The operator sets a brake's stop screw to the wood's height. He needs a scale that shows this height directly, in 5 mm steps from 15 to 100. One per machine, 40 a year.

The stop is an M10 screw with a star knob 40 in diameter, lying along the machine. Its axis is 67 above the brake stand's foot plate, over the middle line of that plate. The star's inner face is the pointer. From the centre of the stand's column it stands at 83 for wood 15 high, 65 for 50 and 39 for 100; steps in between come from the lever's geometry. The scale is read from the rear.

An M8 bolt holds the foot plate down, 42 from the column's centre on the middle line, and may hold the scale too. To the rear, the back of a chain guide stands 25 from the middle line and rises 34 above the foot plate. Glue mist, wiped off daily.

The existing M8 bolt can clamp the scale, so it is an angle of 2 mm sheet: a foot with a 9 mm hole under the bolt's head, and a wall that stands up beside the knob.

The wall's inner face is 19 from the middle line, less than the star's 20 mm radius. It therefore ends 12 below the knob's axis, where the star is only 16 wide to each side, and clears it by 3. The 9 mm hole lets the scale shift by 0.5, and a twist of 1° about its single bolt brings the wall's far end, 48 away, another 0.8 nearer to the star, which leaves 1.7. A wall that ended 8 below the axis would clear the star by only 0.7, and could touch it. The wall's 62 mm length covers the pointer's 44 mm of travel with room at both ends.

Five millimetres of wood move the pointer about 2.6 mm. Single millimetres would be only 0.5 apart, too close for lines 0.3 wide, so there is a mark every 5, longer at the tens. Without figures the operator would have to count lines to tell 50 from 60, so 20, 40, 60, 80 and 100 are engraved under their marks, 3 high and upright from the rear, in straight strokes as wide as the marks. These marks are 10 apart and the widest figure, 100, takes 6, which leaves room. The figures stand 8 higher than the top of the chain guide, so it doesn't hide them.

DC01 is laser-cut and engraved flat, then folded once and zinc-plated, which lets glue be wiped off.

CAD program (build123d, mm):

```python
"""Stop scale. Lies under a bolt of the brake's base. The inner face of the stop's star shows the wood's height on it; one turn is 3 mm."""

from math import asin, cos, degrees, radians, sin
from build123d import *

RIGHT = (1, 0, 0)
REAR = (0, 1, 0)
UP = (0, 0, 1)
DOWN = (0, 0, -1)
CUT = Mode.SUBTRACT
CLEAR = {4: 4.5, 5: 5.5, 6: 6.6, 8: 9, 10: 11, 12: 13.5}  # ISO 273 clearance holes
STAR_KNOBS = {6: (32, 14, 10, 20), 8: (40, 18, 13, 25), 10: (40, 18, 13, 25)}  # DIN 6336, by stud: star, hub, its height, height
SHEET = 2
TICK_W, TICK_T, TICK_L = 0.3, 0.3, (8, 6, 4)  # engraved scales; the lengths at tens, fives and ones
FIGURE_W, FIGURE_H, FIGURE_PITCH, FIGURE_DROP = 1.5, 2.7, 2.5, 4  # engraved figures, to the middles of their strokes; the drop is from a mark's end to their feet
FIGURES = {  # the corners of each figure's strokes, as shares of its width from the reader's left and of its height
    "0": [(0, 0), (1, 0), (1, 1), (0, 1), (0, 0)], "1": [(0.5, 0), (0.5, 1)], "2": [(0, 1), (1, 1), (1, 0.5), (0, 0.5), (0, 0), (1, 0)],
    "4": [(0, 1), (0, 0.5), (1, 0.5), (1, 1), (1, 0)], "6": [(1, 1), (0, 1), (0, 0), (1, 0), (1, 0.5), (0, 0.5)],
    "8": [(0, 0.5), (0, 1), (1, 1), (1, 0), (0, 0), (0, 0.5), (1, 0.5)]}
WORK_Z, FENCE_Y = 860, 405  # carrying surface, fixed edge of the wood
WOOD_HEIGHTS = (15, 100)
REACH = 81
REAR_Y = FENCE_Y + REACH
STRIP_T = 10
BEAM_TOP = WORK_Z - STRIP_T
BASE_T = 10
BRAKE_X = -4985
BRAKE_Z = 1020
CRANK_L = 94
CRANK_EYE = 17
BRAKE_SWING = 31
LINK_L = 185
LINK_RAISED = 5.5
SHOE_H = 72
SHOE_DIP = 3
CRANK_PIN = (BRAKE_X - CRANK_L * sin(radians(BRAKE_SWING / 2)), REAR_Y, BRAKE_Z - CRANK_L * cos(radians(BRAKE_SWING / 2)))
COLUMN_X = 70
COLUMN_SCREWS = (-42, 42)
BRAKE_STOP_D, BRAKE_STOP_L, BRAKE_STOP_Z = 10, 100, 927
STOP_SCALE_X, STOP_SCALE_Y, STOP_SCALE_Z = (28, 90), 21, BRAKE_STOP_Z - 12  # x and y from the column's centre, z from the floor; low enough to clear the star


def brake_stroke(height):
    """The cylinder's stroke that brings the sole to this height above the strips."""
    link = degrees(asin((WORK_Z + height + SHOE_H - BRAKE_Z) / LINK_L))
    return BRAKE_X + CRANK_L * sin(radians(LINK_RAISED - link - BRAKE_SWING / 2)) - CRANK_PIN[0]


def stop_seat(height):
    """Where the stop's knob begins when it is set for wood of this height."""
    return CRANK_PIN[0] + brake_stroke(height - SHOE_DIP) + CRANK_EYE + BRAKE_STOP_L


def across(axis, at):
    """Sketch plane square to an axis. Outlines on it are (y, z), (x, z) or (x, y)."""
    return {"x": Plane.YZ.offset(at), "y": Plane.XZ.offset(-at), "z": Plane.XY.offset(at)}[axis]


def sweep_along(sketch, axis, start, end, mode=Mode.ADD):
    extrude(sketch, end - start, dir={"x": RIGHT, "y": REAR, "z": UP}[axis], mode=mode)


def seat(point, way):
    """A place whose z points that way; its x stays along the machine where it can."""
    return Plane(point, x_dir=REAR if way[0] else RIGHT, z_dir=way).location


def seats(points, way):
    return [seat(point, way) for point in points]


def bosses(points, way, d, length, mode=Mode.ADD):
    if points:
        with Locations(*seats(points, way)):
            Cylinder(d / 2, length, align=(Align.CENTER, Align.CENTER, Align.MIN), mode=mode)


def drill(points, way, d, depth):
    bosses(points, way, d, depth, CUT)


def fold(axis, start, end, path, t=SHEET, radius=SHEET):
    """Brake-folded sheet. The path is one of its faces, and the metal lies to the left of it."""
    points = [Vector(p) for p in path]
    normals = [Vector(UP).cross(b - a).normalized() for a, b in zip(points, points[1:])]
    with BuildSketch(across(axis, start)) as section:
        with BuildLine():
            for depth in (0, t):
                last = points[0] + normals[0] * depth
                for p, m, n in zip(points[1:], normals, normals[1:]):
                    reach = radius + t if m.cross(n).Z > 0 else -radius
                    centre = p + (m + n) * (reach / (1 + m.dot(n)))
                    bend = [centre + way * (depth - reach) for way in (m, (m + n).normalized(), n)]
                    Line(last, bend[0])
                    ThreePointArc(*bend)
                    last = bend[-1]
                Line(last, points[-1] + normals[-1] * depth)
            for i in (0, -1):
                Line(points[i], points[i] + normals[i] * t)
        make_face()
    sweep_along(section.sketch, axis, start, end)


def graduation(sizes, step, place, way):
    """A tick for each step between two sizes: a line from its place, that way."""
    marks = range(sizes[0], sizes[1] + 1, step)
    return [(Vector(place(mark)), Vector(place(mark)) + Vector(way) * TICK_L[bool(mark % 10) + bool(mark % 5)]) for mark in marks]


def engrave(ticks, out):
    """Cuts ticks into a face that looks out that way."""
    with BuildSketch(face := Plane(ticks[0][0], x_dir=ticks[0][1] - ticks[0][0], z_dir=out)) as marks:
        for start, end in ticks:
            with Locations(face.to_local_coords((start + end) / 2)):
                Rectangle((end - start).length, TICK_W)
    extrude(marks.sketch, -TICK_T, mode=CUT)


def stop_ticks(sizes=WOOD_HEIGHTS, step=5):
    star = STAR_KNOBS[BRAKE_STOP_D][2] - BRAKE_X - COLUMN_X
    return graduation(sizes, step, lambda height: (stop_seat(height) + star, STOP_SCALE_Y, STOP_SCALE_Z - 0.5 - BEAM_TOP - BASE_T), DOWN)


def engrave_figures(sizes, step):
    """Cuts the wood's height under each of these marks, upright from the rear, where the reader's left is +x."""
    with BuildSketch(across("y", STOP_SCALE_Y - TICK_T)) as figures:
        for size, (_, foot) in zip(range(sizes[0], sizes[1] + 1, step), stop_ticks(sizes, step)):
            left = foot.X + (FIGURE_W + FIGURE_PITCH * (len(str(size)) - 1)) / 2
            for i, figure in enumerate(str(size)):
                corners = [(left - FIGURE_PITCH * i - FIGURE_W * u, foot.Z - FIGURE_DROP + FIGURE_H * v) for u, v in FIGURES[figure]]
                for (x0, z0), (x1, z1) in zip(corners, corners[1:]):
                    with Locations(((x0 + x1) / 2, (z0 + z1) / 2)):
                        Rectangle(abs(x1 - x0) + TICK_W, abs(z1 - z0) + TICK_W)
    sweep_along(figures.sketch, "y", STOP_SCALE_Y - TICK_T, STOP_SCALE_Y, CUT)


with BuildPart() as part:
    fold("x", *STOP_SCALE_X, [(-12, 0), (STOP_SCALE_Y, 0), (STOP_SCALE_Y, STOP_SCALE_Z - BEAM_TOP - BASE_T)])
    drill([(COLUMN_SCREWS[1], 0, 0)], UP, CLEAR[8], SHEET)
    engrave(stop_ticks(), REAR)
    engrave_figures((20, 100), 20)

result = part.part
```
